Cables reach a robot's sliding arm through a cable chain that runs beside the arm's cover. This part holds the chain's moving end and leads cables from it into the cover. Datum: the cover's top, midway between its two M5 threads at x = ±50 mm; y points forward.

- Cover: flat on top, its side edge at x = -71.5 mm.
- Chain end: 68 mm wide and 50 mm high, centred on x = -121 mm, so beyond the cover. Two M5 screws hold it at y = 21 and 39 mm, and it ends at y = 55 mm. It loads the part with up to 50 N.
- The cables leave it forwards and turn across. Two motor cables, of 9 and 7 mm, then rise over the part's front and run on along the cover's top. The others go down into the cover through a grommet at x = 10, y = 42 mm, with a 46 mm rim. No cable may stray forward in the turn, and all need a tie point.
- It needs an earth connection.

The chain hangs 50 mm outside the cover, so the part is a shelf that reaches over the edge. A 2 mm steel floor, 230 mm long, runs from under the chain to past the cable hole. On its own, 50 N would bend it at the cover's edge with about 35 MPa.

One fold along the front does two jobs. It stiffens the shelf, and it fences in the cables as they turn, 33 mm ahead of the chain's end. The wall is 82 mm high in front of the chain, steps to 60 mm, and slopes to 22 mm past the hole, where the other cables have gone down. A slot of 5 x 22 mm in it takes a cable tie.

The floor's hole is 52 mm, so the grommet's rim sits on the cover and not on this sheet. A 5 mm hole takes the earth stud. Laser cutting and a single bend make the part, and powder coat finishes it. The stud's thread and a spot round it are masked from the coat, as the earth wire must meet bare metal.

The model, in build123d:

```python
"""Chain saddle. Here y counts from the sliding arm's front end, so the brief's y = 0 is y = -795; x and z are the brief's."""

import math
from build123d import *

Z = Vector(0, 0, 1)
CLEAR = {3: 3.4, 4: 4.5, 5: 5.5, 6: 6.6, 8: 9, 10: 11, 12: 13.5, 16: 17.5}
LEAD_IN = 0.5
SHEET = 2
CAR_X = (-160, 252)
KTRAY_X = (CAR_X[0], -82)
KICK_TIP = 265
GROMMET_D = 40
SADDLE_Y, SADDLE_X, SADDLE_H, SADDLE_SLOPE = (-810, -705), (-160, 70), (82, 60, 22), 100
SADDLE_SCREWS, SADDLE_SLOT = [(x, -795) for x in (-50, 50)], (-86, 20)  # the slot takes a cable tie
DROP = (10, -753)  # where the cables go down into the cover
SADDLE_EARTH = (-45, -760)
END_LINK_HOLES = (36, 54)
KCHAIN_X, KCHAIN_Y = sum(KTRAY_X) / 2, (-326, -545)


def spots(points, out):
    """A place on each point, with its z along out."""
    return [Plane(p, z_dir=out).location for p in points]


def on_z(z, pairs):
    return [(x, y, z) for x, y in pairs]


def pair(middle, span):
    return (middle - span / 2, middle + span / 2)


def boss(points, out, d, length, mode=Mode.ADD):
    with Locations(*spots(points, out)):
        Cylinder(d / 2, length, align=(Align.CENTER, Align.CENTER, Align.MIN), mode=mode)


def holes(points, out, d, depth, lead_in=False):
    """Holes into the face that looks along out."""
    boss(points, -out, d, depth, Mode.SUBTRACT)
    if lead_in:
        with Locations(*spots(points, -out)):
            Cone(d / 2 + LEAD_IN, d / 2, LEAD_IN, align=(Align.CENTER, Align.CENTER, Align.MIN), mode=Mode.SUBTRACT)


def outline(corners, radius=0):
    """A closed outline; a third figure on a corner is its own radius."""
    with BuildSketch() as sketch:
        Polygon(*[c[:2] for c in corners], align=None)
        for c in corners:
            if r := c[2] if len(c) > 2 else radius:
                fillet(sketch.vertices().sort_by_distance((*c[:2], 0))[0], r)
    return sketch.sketch


def oblong(u, v, radius=0):
    return outline([(u[0], v[0]), (u[1], v[0]), (u[1], v[1]), (u[0], v[1])], radius)


def plate(plane, sketch, thickness, mode=Mode.ADD):
    extrude(plane * sketch, thickness, dir=plane.z_dir, mode=mode)


def across_y(y):
    """Sketch in x and z at y; it is extruded toward -y."""
    return Plane.XZ.offset(-y)


def fold(plane, a, b, t, angle=90, radius=None):
    """Bends the sheet that lies on plane along a to b, up if angle is positive. The flange starts
    on the left of that line; its plane is returned, with x along the bend and y away from it."""
    start, end = plane.from_local_coords(a), plane.from_local_coords(b)
    edge, radius = Plane(start, x_dir=end - start, z_dir=plane.z_dir), radius or t
    axis = Axis(start + plane.z_dir * (t + radius if angle > 0 else -radius), edge.x_dir * math.copysign(1, angle))
    cut = Face(Wire.make_polygon([start, end, end + plane.z_dir * t, start + plane.z_dir * t]))
    revolve(cut, axis, abs(angle))
    turn = Axis((0, 0, 0), axis.direction)
    return Plane(axis.position + (start - axis.position).rotate(turn, abs(angle)), x_dir=edge.x_dir, z_dir=plane.z_dir.rotate(turn, abs(angle)))


t, (left, right), (tall, mid, low) = SHEET, SADDLE_X, [h - 2 * SHEET for h in SADDLE_H]
step, length = KTRAY_X[1] - left - 4, right - left
with BuildPart() as part:
    plate(Plane.XY, outline([(left, SADDLE_Y[0], 4), (right, SADDLE_Y[0], 4), (right, SADDLE_Y[1] - 2 * t), (left, SADDLE_Y[1] - 2 * t)]), t)
    wall = fold(Plane.XY, (left, SADDLE_Y[1] - 2 * t), (right, SADDLE_Y[1] - 2 * t), t)
    plate(wall, outline([(0, 0), (length, 0), (length, low, 4), (length - SADDLE_SLOPE, mid, 10), (step, mid, 2), (step, tall, 8), (0, tall, 8)]), t)
    holes(on_z(t, SADDLE_SCREWS + [(KCHAIN_X, KCHAIN_Y[1] - KICK_TIP + s) for s in END_LINK_HOLES]), Z, CLEAR[5], t)
    holes(on_z(t, [DROP]), Z, GROMMET_D + 12, t)
    holes(on_z(t, [SADDLE_EARTH]), Z, 5, t)
    plate(across_y(SADDLE_Y[1]), Pos(SADDLE_SLOT) * oblong(pair(0, 5), pair(0, 22), 2), t, Mode.SUBTRACT)

result = part.part
```
